- Carries two friction rings and passes their holding torque, 0.45 N·m, to a hub on a motor shaft.
- Datum: the front friction face, z rearwards.
- Friction rings: 26 mm outside, 21 inside, 0.6 thick, one bonded on each side. They need centring.
- Hub: hexagon 13.92 mm across flats, 16 mm over its turned corners. A cone leads on to it, so the corners are full only from z = 1.9 to 6.6.
- The disc must slide freely on the hub by a few tenths of a millimetre. Angular play should stay near one degree.
- In front stands a steel armature, pulled by a magnet. Behind stands a fixed plate with a 21 mm bore, 1.9 mm thick.
- With both rings on, no thicker than 3 mm between the friction faces.
- 6000 rpm when released. Yearly need: 3,000.

The carrier between the rings is 1.2 mm thick, so the lined disc measures 2.4 mm. The carrier ends at z = 1.8, before the hub's corners are full, so alone it would catch only their tapered start.

So I add a boss, 19 mm across and 2.2 mm high, that reaches into the fixed plate's bore with 1 mm to spare all round. The hexagon then extends to z = 4.0 and bears on 2.1 mm of full corner. The corners press square on the flats, with a lever of only 3.9 mm, so each of the six carries about 0.45 / (6 × 0.0039) = 19 N.

The hexagon is 14 mm across flats. Its 0.08 mm of play lets the disc slide and costs about 1.2 degrees in all.

A land on each side, 20.9 mm across and 0.3 mm high, centres the ring and stays 0.3 mm below the friction face.

Stainless 303 is hardly magnetic, so the brake's stray field does not hold the disc. It is turned and then broached.

CAD program (FreeCAD, mm):

```python
"""Brake disc. Here z = 0 is the carrier's front face, 0.6 mm behind the front friction face; z runs rearwards."""

import math
import FreeCAD as App
import Part
from FreeCAD import Vector

LEAD_IN = 0.3
CARRIER_T = 1.2
DISC_D = 26
LAND_D = 20.9
LAND_L = 0.3
BOSS_D = 19
BOSS_L = 2.2
HUB_AF = 14

disc = Part.makeCylinder(DISC_D / 2, CARRIER_T)
lands = Part.makeCylinder(LAND_D / 2, CARRIER_T + 2 * LAND_L, Vector(0, 0, -LAND_L))
boss = Part.makeCylinder(BOSS_D / 2, CARRIER_T + BOSS_L - LEAD_IN)
lead_in = Part.makeCone(BOSS_D / 2, BOSS_D / 2 - LEAD_IN, LEAD_IN, Vector(0, 0, CARRIER_T + BOSS_L - LEAD_IN))
disc = disc.multiFuse([lands, boss, lead_in]).removeSplitter()

hub_r = HUB_AF / 2 / math.cos(math.pi / 6)
corners = [Vector(hub_r * math.cos(i * math.pi / 3), hub_r * math.sin(i * math.pi / 3), -LAND_L - 1) for i in range(6)]
hub = Part.Face(Part.makePolygon(corners + corners[:1]))
disc = disc.cut(hub.extrude(Vector(0, 0, LAND_L + CARRIER_T + BOSS_L + 2)))

result = disc
Part.show(result)
```
